Body of a hand paint edger; it carries pad, guide wheels and handle joint. Datum: centre of its underside, Y forward, Z up.

- Ball, 27 mm, centre at Z 17; it must seat below its equator.
- Washer above the ball: underside at Z 20, two lugs 6 × 2 mm at X ±17.5, reaching down to Z 16.5.
- Collar nut: right-hand thread, 46 mm, pitch 2.5, 1 mm deep; foot at Z 10.5, 54.5 mm across.
- Two wheels, 20 mm, at X ±39, Y 40.7; bore 7.2, hub 10 × 4.2 mm, hub's underside at Z 1.25.
- Pad plate, 0.5 mm thick, under Z 0, slid on from the rear. Its lips curl at 2.04 mm inside radius about X ±62.5, Y -46 to 33.5, with tips at Z 3.5. Its 10 × 3.5 mm window has its front edge at Y 45.5.
- Loads: 30 N push, 149 N clamp on the ball, 50 N on one wheel, 15 N drag on the pad.
- Wet with emulsion.
- 200,000 a year.

One PP injection moulding does all these jobs. The plate is 2.5 mm thick, and a dome raises the boss that holds the ball's socket. Dome and boss are cored from below to keep the wall even; eight 1.2 mm ribs in the hollow back the pad.

The socket bears only from 12° to 28° below the equator and is clear of the ball's bottom by 0.8 mm, so the ball wedges instead of bottoming. The boss ends at Z 19.1, 0.9 mm short of the washer, so the clamp stays on the ball.

Each wheel post is a 2.6 mm blade between two 0.8 mm barbed fingers. The blade takes the knock, and the fingers only keep the wheel on. Hoods cover the wheels.

The side rails taper at the rear to start the pad. Beads fill its lips to within 0.2 mm, two lugs stop it at Y 33.5, and a tooth 0.8 mm high drops into its window. The tooth has a 30° ramp toward the arriving pad and a square face against its return.

The part in CadQuery (millimetres):

```python
"""Base."""

from math import cos, radians, sin, tan
import cadquery as cq

WALL = 2.5
DRAFT = 1
EDGE = 0.3  # radius of small edges
PLAY = 0.2  # clearance a side between the mouldings
BACKING_T = 0.5
PAD_FRONT = 49.5
TONGUE_FRONT = 48.5
LIP_FRONT = 33.5
LIP_DIP, LIP_LEG = 8, 4  # each lip curls over and dips onto its rail
WINDOW_WEB = 3
BASE_W, BASE_D, BASE_CORNER = 125, 95, 1.5
RAIL_W, RAIL_H, RAIL_EDGE, RAIL_FLANK = 6, 3.5, 1, 40
LEAD_L, LEAD_H, LEAD_R = 5, 2, 10  # the rail's end is thinner than the free lip's gap
BEAD_REAR, BEAD_FRONT, BEAD_TIP = -44, 32, 0.5  # a bead along each rail fills the lip's curl and locates the pad sideways
STOP_W, STOP_L = 5, 2.5  # lugs under the rails that end the pad's travel
CATCH_W, CATCH_H, CATCH_LAND, CATCH_RAMP, CATCH_GAP = 8, 0.8, 0.5, 30, 0.3  # a tooth under the front edge keeps the pad at its stops
DOME_D, DOME_TOP_D, DOME_H, DOME_ARC = 88, 52, 9.5, 60
DOME_SHOULDER = (40, 5)  # radius and height at which the crown turns down
HOOD_X, HOOD_Y, HOOD_W, HOOD_RISE, HOOD_L, HOOD_TOE = 39, 42, 33, 6.3, 51, 4
BLEND = 1.2
BOSS_H, BALL_Z = 19.1, 17
SEAT_FROM, SEAT_TO = 12, 28  # degrees under the equator: the ball wedges in this band of the socket
SOCKET_PLAY, SOCKET_FLOOR = 0.4, 0.8  # it is free above the band and under it
THREAD_D, THREAD_PITCH, THREAD_DEPTH, THREAD_CREST, THREAD_EDGE, THREAD_PLAY = 46, 2.5, 1, 0.65, 0.2, 0.15
LOAD_FLANK, BACK_FLANK, RAMP_R, RAMP_ARC = 20, 30, 5, 45
THREAD_Z = 17.5
THREAD_TURNS = 2.5
RIB_T, RIB_FROM, RIB_L, RIB_COUNT = 1.2, 5, 39.5, 8
POST_D, POST_FLATS, POST_BLADE, POST_SLOT, POST_FOOT_D = 7, 6.6, 2.6, 1.2, 2
POST_BARB, POST_BARB_W = 0.5, 2.2
POST_TIP_Z, POST_BARB_Z, POST_ROOT_Z = 0.2, 1.1, 5.6
WHEEL_D, WHEEL_PROUD = 20, 1.2
HUB_D = 10
BALL_D = 27
KEY_X = 17.5
KEY_L = 6
KEY_T = 2
PIN_DRAFT = 0.6  # of bores and ribs
SLOPE = tan(radians(DRAFT))
BOSS_R = THREAD_D / 2 - THREAD_DEPTH
WHEEL_Y = PAD_FRONT + WHEEL_PROUD - WHEEL_D / 2
LIP_R = (RAIL_H + LIP_LEG * sin(radians(LIP_DIP))) / (1 + cos(radians(LIP_DIP)))
WINDOW_FRONT = TONGUE_FRONT - WINDOW_WEB


def thread_r(z, way):
    """Radius of the boss (way 1) or of the collar's bore (-1) at a height over the base's underside; both have the same draft."""
    return BOSS_R + (BOSS_H - z) * SLOPE + (THREAD_DEPTH + THREAD_PLAY if way < 0 else 0)


def thread(wall_r, way):
    """A right-hand ridge that follows its wall's draft, outward (way 1) or inward (-1); it rises from a ramped start, load flank up."""
    root, crest = wall_r - way * EDGE, wall_r + way * THREAD_DEPTH
    load, back = [(THREAD_DEPTH + EDGE) * tan(radians(flank)) for flank in (LOAD_FLANK, BACK_FLANK)]
    section = (
        cq.Sketch()
        .polygon([(root, -THREAD_CREST - back), (crest, -THREAD_CREST), (crest, 0), (root, load), (root, -THREAD_CREST - back)])
        .vertices(">X" if way > 0 else "<X")
        .fillet(THREAD_EDGE)
    )
    slant = THREAD_PITCH * THREAD_TURNS / cos(radians(DRAFT))
    helix = cq.Wire.makeHelix(THREAD_PITCH, slant, wall_r, angle=way * DRAFT)
    profile = cq.Workplane("XZ").placeSketch(section)
    ramp_x = crest - way * RAMP_R
    ramp = profile.revolve(RAMP_ARC, (ramp_x, 0), (ramp_x, -way))
    return profile.sweep(cq.Workplane(obj=helix), isFrenet=True).union(ramp)


def keys(play=0):
    """The outline of the washer's lugs, or of their slots in the boss."""
    return (
        cq.Workplane(origin=(0, 0, BOSS_H))
        .rarray(2 * KEY_X, 1, 2, 1)
        .slot2D(KEY_L + 2 * play, KEY_T + 2 * play, 90)
    )


def dome_and_hoods():
    """The raised shapes of the base; one wall lower they are its hollow."""
    arch = (HOOD_W**2 / 4 + HOOD_RISE**2) / (2 * HOOD_RISE)
    hood = (
        cq.Workplane()
        .ellipseArc(HOOD_L * arch / (HOOD_W / 2), arch, 0, 180, startAtCurrent=False)
        .close()
        .revolve(360, (0, 0), (1, 0))
    )
    shapes = (
        cq.Workplane("YZ")
        .moveTo(0, DOME_H)
        .lineTo(DOME_TOP_D / 2, DOME_H)
        .radiusArc(DOME_SHOULDER, DOME_ARC)
        .tangentArcPoint((DOME_D / 2, WALL - 1), relative=False)
        .lineTo(0, WALL - 1)
        .close()
        .revolve(360, (0, 0), (0, 1))
    )
    for side in (-1, 1):
        shapes = shapes.union(
            hood.rotate((0, 0, 0), (0, 0, 1), 90 - side * HOOD_TOE)
            .translate((side * HOOD_X, HOOD_Y, WALL + HOOD_RISE - arch))
        )
    return shapes


def base_hollow():
    """The room under dome, hoods and boss, less the socket's wall and the ribs that back the pad"""
    bore = cq.Workplane().circle(thread_r(0, 1) - WALL).extrude(BOSS_H - WALL, taper=DRAFT)
    socket = cq.Workplane(origin=(0, 0, BALL_Z)).sphere(BALL_D / 2 + WALL)
    ribs = (
        cq.Workplane()
        .polarArray(RIB_FROM, 180 / RIB_COUNT, 360, RIB_COUNT)
        .rect(RIB_L, RIB_T, centered=(False, True))
        .extrude(BOSS_H, taper=-PIN_DRAFT)
    )
    return dome_and_hoods().translate((0, 0, -WALL)).union(bore).cut(socket).cut(ribs)


def wheel_post():
    """A stiff blade carries the wheel and props the backing; a thin barbed finger on each side keeps the hub under the land"""
    stem = (
        cq.Workplane(origin=(0, 0, POST_BARB_Z))
        .circle(POST_D / 2)
        .extrude(HOOD_RISE - POST_BARB_Z)
        .intersect(cq.Workplane().box(POST_FLATS, HUB_D, 3 * HOOD_RISE))
    )
    head = (
        cq.Workplane("XZ")
        .polyline([(0, 0), (POST_FOOT_D / 4, 0), (POST_FOOT_D / 2, POST_TIP_Z), (POST_FLATS / 2, POST_TIP_Z),
                   (POST_D / 2 + POST_BARB, POST_BARB_Z - PLAY), (POST_D / 2 + POST_BARB, POST_BARB_Z), (0, POST_BARB_Z)])
        .close()
        .revolve(360, (0, 0), (0, 1))
        .intersect(cq.Workplane().box(HUB_D, POST_BARB_W, POST_ROOT_Z))
    )
    gaps = (
        cq.Workplane()
        .rarray(POST_BLADE + POST_SLOT, 1, 2, 1)
        .rect(POST_SLOT, HUB_D)
        .extrude(HOOD_RISE, taper=PIN_DRAFT)
    )
    # The land, with a radius at the roots of blade and fingers
    land = (
        cq.Workplane()
        .center(0, HUB_D)
        .slot2D(3 * HUB_D, HUB_D, 90)
        .extrude(WALL / 2)
        .rotate((0, 0, 0), (1, 0, 0), DRAFT)
        .translate((0, 0, POST_ROOT_Z))
    )
    reach = POST_D / 2 + POST_BARB
    roots = cq.selectors.BoxSelector(
        (-reach, -reach, POST_ROOT_Z - EDGE), (reach, reach, POST_ROOT_Z + EDGE), boundingbox=True
    )
    return stem.union(head).cut(gaps).union(land).edges(roots).fillet(EDGE)


def rail_bead():
    """It runs in the lip's curl with a moulding's play, and is pointed at the rear to start the pad"""
    return (
        cq.Workplane()
        .polyline([(0, BEAD_REAR), (BEAD_TIP, BEAD_REAR), (LIP_R - PLAY, BEAD_REAR + LEAD_L), (LIP_R - PLAY, BEAD_FRONT), (0, BEAD_FRONT)])
        .close()
        .revolve(360, (0, 0), (0, 1))
    )


shapes, hollow, post, bead = dome_and_hoods(), base_hollow(), wheel_post(), rail_bead()
slots = keys(PLAY).extrude(-WALL, taper=DRAFT)
ridge = (
    thread(thread_r(THREAD_Z, 1), 1)
    .rotate((0, 0, 0), (0, 0, 1), 90)
    .rotate((0, 0, 0), (1, 0, 0), 180)
    .translate((0, 0, THREAD_Z))
)

# Plate with a rail along each short side, tapered at the rear to start the pad
outline = (
    cq.Workplane()
    .placeSketch(cq.Sketch().rect(BASE_W, BASE_D).vertices().fillet(BASE_CORNER))
    .extrude(BOSS_H, taper=DRAFT)
)
above = (
    cq.Sketch()
    .polygon([(-BASE_D / 2, LEAD_H), (LEAD_L - BASE_D / 2, RAIL_H), (BASE_D / 2, RAIL_H), (BASE_D / 2, BOSS_H), (-BASE_D / 2, BOSS_H),
              (-BASE_D / 2, LEAD_H)])
    .vertices(cq.selectors.NearestToPointSelector((LEAD_L - BASE_D / 2, RAIL_H, 0)))
    .fillet(LEAD_R)
)
channel = (
    cq.Workplane(origin=(0, 0, WALL))
    .rect(BASE_W - 2 * RAIL_W, 2 * BASE_D)
    .extrude(RAIL_H, taper=-RAIL_FLANK)
)
base = (
    outline.cut(cq.Workplane("YZ").placeSketch(above).extrude(BASE_W, both=True))
    .edges("|Y")
    .edges(">Z")
    .fillet(RAIL_EDGE)
    .cut(channel)
)

# Dome and hoods, blended into the plate and into each other
inside_rails = BASE_W / 2 - RAIL_W - 0.1
creases = cq.selectors.BoxSelector(
    (-inside_rails, -DOME_D / 2, WALL - 0.1), (inside_rails, BASE_D / 2 - 1, DOME_H - 0.1)
)
base = (
    base.union(shapes.intersect(outline))
    .edges(creases)
    .filter(lambda e: e.Length() > 1)
    .fillet(BLEND)
)

# Threaded boss with the ball's socket and the washer's slots
boss = cq.Solid.makeCone(thread_r(DOME_H, 1), BOSS_R, BOSS_H - DOME_H, cq.Vector(0, 0, DOME_H))
seat_low, seat_high = [
    (BALL_D / 2 * cos(radians(a)), BALL_Z - BALL_D / 2 * sin(radians(a))) for a in (SEAT_TO, SEAT_FROM)
]
floor_z = BALL_Z - BALL_D / 2 - SOCKET_FLOOR
floor_rise = seat_low[1] - floor_z
floor_r = (seat_low[0] ** 2 + floor_rise**2) / (2 * floor_rise)
socket = (
    cq.Workplane("XZ")
    .moveTo(0, floor_z)
    .radiusArc(seat_low, -floor_r)
    .radiusArc(seat_high, -BALL_D / 2)
    .lineTo(BALL_D / 2 + SOCKET_PLAY, BALL_Z)
    .lineTo(BALL_D / 2 + SOCKET_PLAY + PLAY, BOSS_H)
    .lineTo(0, BOSS_H)
    .close()
    .revolve(360, (0, 0), (0, 1))
)
base = base.union(boss).edges(">Z").chamfer(EDGE).cut(hollow).cut(socket).cut(slots).union(ridge)

# Wheel posts, beads and pad stops
for x in (-HOOD_X, HOOD_X):
    base = base.union(post.translate((x, WHEEL_Y, 0)).intersect(outline))
for x in (-BASE_W / 2, BASE_W / 2):
    base = base.union(bead.translate((x, 0, LIP_R)))
stops = (
    cq.Workplane(origin=(0, LIP_FRONT + STOP_L / 2, 0))
    .rarray(BASE_W - RAIL_W, 1, 2, 1)
    .rect(STOP_W, STOP_L)
    .extrude(-BACKING_T)
)

# Pad catch: the tongue rides over its ramp, and the window drops behind its square face
catch = (
    cq.Workplane("YZ", origin=(0, WINDOW_FRONT - CATCH_GAP, 0))
    .polyline([(0, 0), (-CATCH_LAND - CATCH_H / tan(radians(CATCH_RAMP)), 0), (-CATCH_LAND, -CATCH_H), (0, -CATCH_H)])
    .close()
    .extrude(CATCH_W / 2, both=True)
)

result = base.union(stops).union(catch)
```
